Four of these supports join a drone's hub to its landing frame, so 1,200 are made a year. Measured from the axis of a level 16 mm frame tube, the hub's 2 mm floor plate lies 40 mm above, held by an M5 screw from inside the hub directly over the tube; below the tube a beam offers two M4 threads, 13 mm to each side of the tube's axis, and a saddle for the lower half of the tube. A hard landing presses each support with 90 N and pushes it sideways with 30 N at the plate, spray wets it, and on one side a 9.5 mm screw head stands on the beam with its centre 25 mm from the tube's axis.

The beam already offers half a clamp, so the support's foot becomes the other half. Nothing then has to be drilled or welded on the tube. I mill it from 6061, because 1,200 a year of a piece this small don't justify a casting tool.

The foot is 18 mm wide, 36 mm long and 11 mm high over the tube's axis, with a 16 mm saddle. It starts 0.5 mm above that axis, so the screws close on the tube before the halves can meet. Its half length of 18 mm leaves 2.2 mm to the neighbouring screw head.

Above it rises a round column of 16 mm. The sideways 30 N make 1.2 N m at the tube, only about 3 MPa in the column. Its width leaves room beside it for the heads of the two M4 screws. The top has an M5 thread 12 mm deep, which takes the 10 mm that a 12 mm screw reaches past the plate.

The model, in CadQuery:

```python
"""Post."""

import cadquery as cq

PITCH = {3: 0.5, 4: 0.7, 5: 0.8, 10: 1.0}
CLEAR = {3: 3.4, 4: 4.5, 5: 5.5}
TUBE_D = 16
HOOP_Z = 296
POST_D = 16
POST_THREAD = 12
CLAMP_WIDTH, CLAMP_LENGTH, CLAMP_HEIGHT, CLAMP_GAP, CLAMP_SCREW_Y = 18, 36, 11, 0.5, 13
HUB_Z = 336


def blind(body, d, depth):
    """A hole down from the middle of the top."""
    return body.faces(">Z").workplane(origin=(0, 0, 0)).hole(d, depth)


def tapped(body, d, depth):
    """A blind thread down from the middle of the top, drilled three pitches deeper."""
    body = blind(body, d, depth)
    return blind(body, d - PITCH[d], depth + 3 * PITCH[d])


height = HUB_Z - HOOP_Z
post = (
    cq.Workplane("XY", origin=(0, 0, CLAMP_GAP))
    .rect(CLAMP_WIDTH, CLAMP_LENGTH)
    .extrude(CLAMP_HEIGHT - CLAMP_GAP)
    .edges("|Z")
    .fillet(4)
    .faces(">Z")
    .workplane(origin=(0, 0, 0))
    .pushPoints([(0, -CLAMP_SCREW_Y), (0, CLAMP_SCREW_Y)])
    .hole(CLEAR[4])
    .faces(">Z")
    .workplane(origin=(0, 0, 0))
    .circle(POST_D / 2)
    .extrude(height - CLAMP_HEIGHT)
)
post = post.cut(cq.Workplane("YZ").circle(TUBE_D / 2).extrude(CLAMP_WIDTH, both=True))
post = tapped(post, 5, POST_THREAD)

result = post
```
